A drone's satellite receiver and compass stand on a thin mast above the body. This part joins them to the mast's rod. Origin: on the mast's axis, at the face on which a weather cap is bonded; z up.

- Rod: carbon tube 3.9 mm across, bonded in. It ends at z=-1, and the receiver's lead comes up inside it.
- A 1 mm key pin enters from -x at z=-8, to fix the heading.
- Receiver: 12 x 16 x 3 mm with 3 mm corners, long side along y, its underside at z=-1. It must not turn, and its antenna must stand clear of metal.
- Cap: 28 mm outside, seated on z=0 outside a 19 mm circle, with a skirt of 26.4 mm bore that hangs 0.6 mm below.
- It must not disturb the compass.
- Wind, rain; 200 a year.

The compass excludes magnetic steel. Aluminium 6061 is not magnetic, and the shape is round but for one pocket and a pin hole, so the part is turned and then milled on top.

It is a thin plate, 26 mm across and 1.8 mm thick, on a 6 mm neck. The plate's edge fits the cap's skirt with 0.2 mm all round, and its flat top outside the receiver gives the cap an unbroken ring to bond to. The neck reaches 9.8 mm below the plate, which gives the glue a long hold on the rod in a 4.1 mm bore. A cone of 2.5 mm joins neck and plate.

The heading passes through two features. A pocket of 12.1 x 16.1 mm holds the receiver square, and a 1.05 mm hole in the neck takes the key pin. The pocket is only 1 mm deep, so the receiver's upper 2 mm, with the antenna, stand above the metal.

The model, in FreeCAD:

```python
"""Mast disc. The rod runs through it, up to the receiver, and lines the lead's way."""

import FreeCAD as App
import Part
from FreeCAD import Vector

MAST_D = 4
MAST_TOP = 149
MAST_BASE_D = 6
MAST_PIN_HOLE = 1.05
MAST_PIN_Z = (11, 138)
DISC_D, DISC_EDGE, DISC_T, DISC_CONE, DISC_NECK = 28, 0.8, 1.8, 2.5, 9.8
RADOME_H = 3
RADOME_WALL = 0.8
GNSS, GNSS_SEAT, GNSS_PLAY = (12, 16, 3), 1, 0.1                    # its pocket sets the receiver's heading, with the patch clear of the metal
DISC_Z = MAST_TOP - RADOME_H
SPIGOT_D = DISC_D - 2 * (RADOME_WALL + 0.2)


def disc_outline():
    """Radius and height, from the neck's end to the rim."""
    r, neck = SPIGOT_D / 2, MAST_BASE_D / 2
    return [(neck, -DISC_T - DISC_NECK), (neck, -DISC_T - DISC_CONE), (neck + DISC_CONE, -DISC_T), (r - DISC_CONE, -DISC_T), (r, -DISC_EDGE), (r, 0)]


def receiver_seat():
    length, width = GNSS[0] + GNSS_PLAY, GNSS[1] + GNSS_PLAY
    seat = Part.makeBox(length, width, GNSS_SEAT, Vector(-length / 2, -width / 2, -GNSS_SEAT))
    return seat.makeFillet(3, [e for e in seat.Edges if e.BoundBox.ZLength > GNSS_SEAT / 2])


rows, bore = disc_outline(), (MAST_D + 0.1) / 2
points = [(bore, rows[0][1]), *rows, (bore, 0)]
profile = Part.Face(Part.makePolygon([Vector(x, 0, z) for x, z in points + points[:1]]))
disc = profile.revolve(Vector(0, 0, 0), Vector(0, 0, 1), 360)
disc = disc.cut(receiver_seat())

# The pin's hole goes through one wall of the neck
pin_hole = Part.makeCylinder(MAST_PIN_HOLE / 2, MAST_BASE_D, Vector(-MAST_BASE_D, 0, MAST_PIN_Z[1] - DISC_Z), Vector(1, 0, 0))
result = disc.cut(pin_hole)
Part.show(result)
```
